This sliding clip holds a breaker on its DIN rail; a flat screwdriver pulls it free. In mm, x runs from the rail's middle, z from the case's foot toward the front. The clip is centred across the width.

- Rail: edge at x -17.5, lip from z 4.5 to 5.5. Pushing the breaker on must move the clip aside. Afterwards it presses the lip forward, without play.
- Case: channel 10.3 wide, z 0 to 4.4, from the rail to the case's end at x -43.7; z up to 5.1, 10.0 wide, between x -21.3 and the rail. Side slots, 13.7 across, z 1.7 to 3.4, run from the rail to x -33.6.
- Spring: 3.4 outside, 10 free, 3.66 N/mm, axis at z 6.05. It pushes toward the rail from x -39.6, in a pocket that ribs narrow to 3.8, open to the channel, ending at x -29.6 and z 8.1.
- Duct: x -52.5, also with the clip pulled.
- Load: 30 N on the handle, 69 from the rail, gives 30 x 69 / 35 = 59 N at the lip.

Dry, indoors; 300,000 a year.

Acetal slides on case and rail without grease, and at 300,000 a year the clip is injection moulded. The mould parts at the top of the wings, so it needs no slides.

The lip pushes aside a ramp at 41 degrees to the push. A wedge then meets the lip 0.6 mm before the clip's stop, where the spring gives 3.66 x 2.6 = 9.5 N and takes up the play. Under 59 N the wedge can slide back, since 59 x 0.6 / 1.7 = 21 N. The lip then lies on a 0.9 mm flat, which can't push the clip out.

Wings 1.5 mm thick run in the side slots and carry the pull. If only a quarter of their 13 mm length bears, the root sees 30 x 0.9 / (3.25 x 1.5² / 6) = 22 MPa, which acetal stands.

A finger takes the spring and stops the clip inward. Outward, the wings stop it after 2.6 mm, with the tip 0.5 mm clear of the lip. The tail's 2 x 6.4 mm slot lies outside the case for the screwdriver. Four pockets core the body; its sides, webs and roof are 1.2 to 1.4 mm thick.

CAD program (build123d, mm):

```python
"""Rail clip. Drawn as it lies, z up, from the middle of the rail."""

from build123d import *

SUB = Mode.SUBTRACT
DRAFT = 0.6
RAIL_FACE = 5.5
LIP_SLOT = 1.2
HOOK = 15.4  # from the rail's middle to the clip's tip
CLIP_FOOT = 0.5
CLIP_W = 10
CLIP_LAND, CLIP_WEDGE = 0.9, (1.7, 0.6)  # the wedge meets the rail's lip 0.6 before the clip's stop
CLIP_L = 32.4
WING_W, WING_Y, WING_X = 13.4, (1.8, 3.3), (-31, -18)
CLIP_POCKET, CLIP_FINGER = (-39.6, -29.6), 2


def rounded(points):
    """A face through the points; a third number rounds that corner."""
    face = Face(Wire.make_polygon([p[:2] for p in points]))
    for x, y, radius in (p for p in points if len(p) == 3):
        face = face.fillet_2d(radius, [face.vertices().sort_by_distance((x, y))[0]])
    return face if face.normal_at().Z > 0 else -face


def box(x0, y0, x1, y1):
    return rounded([(x0, y0), (x1, y0), (x1, y1), (x0, y1)])


def level(z):
    return Plane.XY.offset(z)


def drafted(amount, mode=Mode.ADD, angle=DRAFT):
    """Extrudes the pending sketch, narrowing by the mould's draft."""
    solids = []
    for prism in extrude(amount=amount, mode=Mode.PRIVATE).solids():
        root = prism.faces().sort_by(Axis.Z)[0 if amount > 0 else -1]
        walls = [face for face in prism.faces() if abs(face.normal_at().Z) < 0.01]
        solids.append(prism.draft(walls, Plane(root.center(), z_dir=(0, 0, amount)), angle))
    add(solids, mode=mode)


top, tail = RAIL_FACE - LIP_SLOT, -HOOK - CLIP_L
with BuildPart() as clip:
    for end in (top, CLIP_FOOT):
        with BuildSketch(level(WING_Y[1])):
            add(rounded([(tail, -CLIP_W / 2, 1.5), (-HOOK, -CLIP_W / 2), (-HOOK, CLIP_W / 2), (tail, CLIP_W / 2, 1.5)]))
            with Locations((tail + 2.5, 0)):  # for a screwdriver
                Rectangle(2, 6.4, mode=SUB)
        drafted(end - WING_Y[1])
    with BuildSketch(level(WING_Y[0])):
        add(box(WING_X[0], -WING_W / 2, WING_X[1], WING_W / 2))
    extrude(amount=WING_Y[1] - WING_Y[0])
    with BuildSketch(Plane.XZ):  # the rail's lip pushes the ramp aside
        Polygon((-HOOK, WING_Y[1]), (-HOOK - 2.4, CLIP_FOOT), (-HOOK + 1, CLIP_FOOT), (-HOOK + 1, WING_Y[1]))
    extrude(amount=CLIP_W, both=True, mode=SUB)
    with BuildSketch(Plane.XZ), Locations((-HOOK - CLIP_LAND, top)):  # wedges the lip forward against the case
        run, rise = CLIP_WEDGE
        Polygon((0, 0), (-run, rise), (-run - 0.5, rise), (-run - 0.5, 0), align=None)
    extrude(amount=CLIP_W / 2 - 0.2, both=True)
    with BuildSketch(level(CLIP_FOOT)), Locations((-31.3, 0)), GridLocations(11.8, 4.3, 2, 2):
        Rectangle(10.6, 3.1)
    drafted(top - 1.4 - CLIP_FOOT, SUB)
    with BuildSketch(level(top)):
        add(box(CLIP_POCKET[1] - CLIP_FINGER, -1.7, CLIP_POCKET[1], 1.7))
    drafted(3.5)

result = clip.part
```
